Stacked 44 mm high, these sheets form the stator of a ten-pole, 2,000 rpm servo motor with twelve coils, each wound round its own tooth by a needle with 0.9 mm wire. Taking the shaft axis as centre and one tooth at 0°, the stack is gripped in a 120 mm aluminium bore with 0.15 mm of interference and surrounds a 72.8 mm rotor that gives about 0.7 T, averaged over a tooth pitch; a 4 mm locating pin comes in from outside at 90°, down to 56.75 mm radius, and the coil insulators' 2.5 mm pegs enter at 56.5 mm radius, at 210 and 330°. The yearly need is 880,000 sheets.

880,000 sheets a year call for a progressive stamping tool. M400-50A, 0.5 mm thick, suits the 167 Hz of ten poles at 2,000 rpm, and 88 sheets make the 44 mm stack.

The outside is 120.15 mm for the shrink fit. The bore is 74 mm, which leaves a 0.6 mm gap round the rotor. A tooth collects flux over 19.4 mm of the bore and is 10.5 mm wide, so it works at 0.7 × 19.4 / 10.5 = 1.3 T. Half of that flux turns each way into the yoke, which is 6.2 mm deep behind the middle of each slot and works at 1.1 T there.

Slot mouths are 3 mm wide to let the needle and its wire in. The pin's notch and the two peg holes lie behind teeth, on their centre lines, where the flux parts to both sides and the yoke can best spare the steel. The slots are punched in two strokes, every other one at a time, which leaves room for strong dies between them.

CAD program (CadQuery, mm):

```python
"""Stator lamination."""

import math
import cadquery as cq

FRONT_BORE = 120
STATOR_GRIP = 0.15
SHEET = 0.5
SLOTS = 12
STATOR_BORE = 74
TOOTH_W, SHOE_BACK, SLOT_BACK, SLOT_MOUTH = 10.5, 38.8, 52, 3
STATOR_PIN_D = 4
STATOR_NOTCH = 56.75
YOKE_HOLE_D = 2.5
YOKE_HOLE_R = 56.5
YOKE_HOLE_ANGLES = (210, 330)


def polar(r, angle):
    return r * math.cos(math.radians(angle)), r * math.sin(math.radians(angle))


def spun(point, angle):
    x, y = point
    c, s = polar(1, angle)
    return x * c - y * s, x * s + y * c


def slot_wall():
    """Half a slot beside the tooth on X, from the shoe's tip to the middle of the slot's back."""
    half = math.radians(180 / SLOTS)
    shoe, back, flank = SHOE_BACK, SLOT_BACK, TOOTH_W / 2
    return [(shoe, shoe * math.tan(half) - SLOT_MOUTH / 2 / math.cos(half)), (shoe, flank), (back, flank), (back, back * math.tan(half))]


def both_walls(wall):
    return wall + [spun((x, -y), 360 / SLOTS) for x, y in wall[-2::-1]]


def slot_outline():
    mouth = [spun((STATOR_BORE / 2 - 1.5, side * SLOT_MOUTH / 2), 180 / SLOTS) for side in (-1, 1)]
    return [mouth[0], *both_walls(slot_wall()), mouth[1]]


STATOR_D = FRONT_BORE + STATOR_GRIP
PIN_NOTCH = [(side * STATOR_PIN_D / 2, y) for side, y in ((-1, STATOR_NOTCH), (1, STATOR_NOTCH), (1, STATOR_D / 2 + 0.5), (-1, STATOR_D / 2 + 0.5))]
YOKE_HOLES = [polar(YOKE_HOLE_R, a) for a in YOKE_HOLE_ANGLES]

result = (
    cq.Workplane("XY")
    .circle(STATOR_D / 2)
    .circle(STATOR_BORE / 2)
    .pushPoints(YOKE_HOLES)
    .circle(YOKE_HOLE_D / 2)
    .extrude(SHEET)
)

slot = cq.Workplane("XY").polyline(slot_outline()).close().extrude(SHEET)
for i in range(SLOTS):
    result = result.cut(slot.rotate((0, 0, 0), (0, 0, 1), i * 360 / SLOTS))

result = result.cut(cq.Workplane("XY").polyline(PIN_NOTCH).close().extrude(SHEET))
```
